Two people carry a 40 kg robot by its top, one at the front and one at the rear. Design what they hold: 300 a year, two alike per robot. Count on 400 N upwards on each, which is half the weight doubled for jolts.

Datum: the top plate's upper face, midway between two 5.5 mm holes that are 86 mm apart. The plate is 10 mm thick, and screws can be put in only from below, before the plate is fitted. The housing's outer wall lies 10 mm outwards from the line of the holes.

A 2 mm sheet lid is lowered onto the plate afterwards, over your fitted part. It ends at that wall, and we can notch its edge to suit. The robot's arm sweeps across at 60 mm above the plate and must not touch. The part is wiped with alcohol in a cleanroom, so it must have no dirt traps or paint.

A single bent bar of stainless 304 has no joints to trap dirt and needs no coating. It is 9 mm in diameter, with M5 threads 12 mm deep in both feet for screws from below.

The legs rise straight, then lean outwards, so that the grip stands 35 mm out from the line of the feet. That puts it past the outer wall. The lid can then drop behind it, with an open notch at each leg, and fingers have free room below.

The top of the grip is 57.5 mm above the plate, 2.5 mm under the arm. Between the legs there are 77 mm, which is snug for a gloved hand.

The lean costs bending at the feet: 400 N x 35 mm ÷ 2 legs = 7 N m. Over the drilled section of 65 mm³ that is 108 MPa, about half the yield of 304. All bends have one 9 mm centreline radius, so one bending tool makes the part.

CAD program (CadQuery, mm):

```python
"""Handle. Its origin lies on the lid's upper face, 2 mm above the brief's datum, so the feet stand at z = -2; y points outwards."""

import cadquery as cq

SHEET = 2
HANDLE_W = 86
HANDLE_D = 9
HANDLE_KNEE, HANDLE_H, HANDLE_LEAN = 27, 51, 35
HANDLE_R = 9
PITCH = {2.5: 0.45, 3: 0.5, 4: 0.7, 5: 0.8, 6: 1}

HANDLE_PATH = [(side * HANDLE_W / 2, y, z) for side in (-1, 1) for y, z in [(0, -SHEET), (0, HANDLE_KNEE), (HANDLE_LEAN, HANDLE_H)][::-side]]
HANDLE_FEET = [(-HANDLE_W / 2, 0), (HANDLE_W / 2, 0)]
THREAD, THREAD_DEPTH = 5, 12

path = cq.Wire.makePolygon([cq.Vector(*p) for p in HANDLE_PATH]).fillet(HANDLE_R)

handle = (
    cq.Workplane("XY", origin=(0, 0, -SHEET))
    .pushPoints(HANDLE_FEET[:1])
    .circle(HANDLE_D / 2)
    .sweep(path)
)

# Diameter and depth of the drilled hole, before tap
core, deep = THREAD - PITCH[THREAD], THREAD_DEPTH + 2 * PITCH[THREAD]

handle = (
    handle
    .pushPoints(HANDLE_FEET)
    .circle(core / 2)
    .cutBlind(deep)
    .pushPoints(HANDLE_FEET)
    .circle(THREAD / 2)
    .cutBlind(THREAD_DEPTH)
)

result = handle
```
